Three phase wires leave a motor frame through a window under a plastic outlet. Design the seal between the two. It must keep water out to IP65, and hold back liquid epoxy that is poured inside the frame before the outlet is fitted.

Origin: the outlet's centre on the frame's flat seat; x to the motor's rear.
- Outlet foot: 21 x 32 mm, corners R2, held 1.6 mm above the seat by solid feet.
- The outlet is hollow and open below: a room of 17 x 18.4 mm about its centre, crossed by a bay 5.8 mm along x and 28 mm along y, centred at x = 1; all corners R2. Only the walls round them press on the seal.
- The feet fill the four corners outward from the screws at (−5.5, ±13) and (7.5, ±13), and reach 2 mm inward of them.
- Window: a slot 5 mm along x and 14 mm along y, centred at x = −1.9, through a wall at least 2.2 mm thick.
- Wires: 1.7 mm across, at y = −4.5, 0 and 4.5.
- An earth terminal lies on bare metal: a 5 mm washer at (1, 9.5) and a 2.6 mm barrel reaching 7.8 mm from there, at −63 degrees.
- Oil mist, up to about 100 °C; 100,000 a year.

One rubber part can do both jobs: a pad seals against water and a plug below it dams the resin. Nitrile stands oil and this temperature, and it is compression-moulded.

The pad follows the outlet's outline and is 2 mm thick. The outlet's feet stop it at 1.6 mm, a squeeze of 20 % that does not depend on how hard the screws are tightened. The corners are cut away with 0.2 mm round the feet, which also leaves the screws outside the sealed area.

A keyhole opening bares the frame for the earth terminal. Between it and the corner cut-outs about 2.5 mm of rubber remains at the narrowest. Not all of that is pressed, as the outlet is hollow: the squeezed band under its walls is unbroken, but only 1.4 mm wide between the bay and the cut-outs.

The collar reaches 2 mm into the window, less than the wall's thickness, so it stays clear of the inside. It is 0.2 mm larger than the window each way. Pushed in, it closes on the three 1.7 mm holes and grips the wires, and the epoxy stops there.

The model, in CadQuery:

```python
"""Outlet seal. A pad under the outlet, with a collar that plugs the frame's window and grips each phase wire."""

import math
import cadquery as cq

WINDOW_L = 14  # for the phase wires
WINDOW_W = 5
COLLAR_SQUEEZE = 0.2
CAPTIVE = {2: (4.5, 0.3, 0.5), 2.5: (5, 0.5, 0.6)}  # plain washer's diameter and thickness, spring washer's thickness
EARTH_SCREW = (2.5, 5)  # diameter, length
NOTCH_R = 3.2
STACK_AT = 19.5
LAMINATION_T = 0.5
LAMINATIONS = 56
STACK = LAMINATIONS * LAMINATION_T
STACK_END = STACK_AT + STACK
OUTER_GUIDE_H = 5.8
RING_BOARD_T = 1.2
RING_BOARD_AT = STACK_END + OUTER_GUIDE_H
TERMINAL_X = 17  # phase terminals: crimped on their wires, and soldered in the board
TERMINAL_PITCH = 4.5
TERMINAL_D = 2.2
WINDOW_AT = RING_BOARD_AT + RING_BOARD_T + TERMINAL_D / 2  # the phase wires run straight out
OUTLET_AT = 57.5
OUTLET_L = 21
OUTLET_W = 32
OUTLET_FRONT_SCREW_X = -5.5
OUTLET_REAR_SCREW_X = 7.5
OUTLET_SCREW_Y = 13
OUTLET_FOOT_R = 2  # round each screw: the feet stand on the frame and limit the seal's squeeze
EARTH_X = 1  # earth screw
EARTH_Y = 9.5
TAG_TURN = -63
TAG_W = 2.6  # its crimp barrel
TAG_NECK = 4.3  # from the screw to the barrel
TAG_BARREL = 3.5
SEAL_T = 2
SEAL_PLAY = 0.2  # round feet, earth screw and tag
COLLAR_L = 2  # the seal's collar plugs the window round the phase wires, and dams the resin
POWER_WIRE_D = 1.7
EARTH = (EARTH_X, EARTH_Y)
OUTLET_SCREWS = [(x, side * OUTLET_SCREW_Y) for x in (OUTLET_FRONT_SCREW_X, OUTLET_REAR_SCREW_X) for side in (1, -1)]
TERMINALS = [(TERMINAL_X, k * TERMINAL_PITCH) for k in (-1, 0, 1)]  # U, V, W


def corner_notches(centres, height, radius=NOTCH_R):
    """Room round screws that stand in corners, open to the outside."""
    shift = 2 * NOTCH_R - radius
    return (
        cq.Workplane("XY")
        .pushPoints([(x + math.copysign(shift, x), y + math.copysign(shift, y)) for x, y in centres])
        .rect(4 * NOTCH_R, 4 * NOTCH_R)
        .extrude(height)
        .edges("|Z")
        .fillet(radius)
    )


reach = TAG_NECK + TAG_BARREL

# bares the frame for the earth tag
tag_room = (
    cq.Workplane("XY", origin=(*EARTH, 0))
    .transformed(rotate=(0, 0, TAG_TURN))
    .circle(CAPTIVE[EARTH_SCREW[0]][0] / 2 + SEAL_PLAY)
    .extrude(SEAL_T)
    .center(reach / 2, 0)
    .slot2D(reach + TAG_W + 2 * SEAL_PLAY, TAG_W + 2 * SEAL_PLAY)
    .extrude(SEAL_T)
)

collar = (
    cq.Workplane("XY")
    .center(WINDOW_AT - OUTLET_AT, 0)
    .slot2D(WINDOW_L + COLLAR_SQUEEZE, WINDOW_W + COLLAR_SQUEEZE, 90)
    .extrude(-COLLAR_L)
)

seal = (
    cq.Workplane("XY")
    .rect(OUTLET_L, OUTLET_W)
    .extrude(SEAL_T)
    .cut(corner_notches(OUTLET_SCREWS, SEAL_T, OUTLET_FOOT_R + SEAL_PLAY))
    .cut(tag_room)
    .union(collar)
    .faces(">Z")
    .workplane(origin=(0, 0, 0))
    .pushPoints([(WINDOW_AT - OUTLET_AT, y) for _, y in TERMINALS])
    .hole(POWER_WIRE_D)
)

result = seal
```
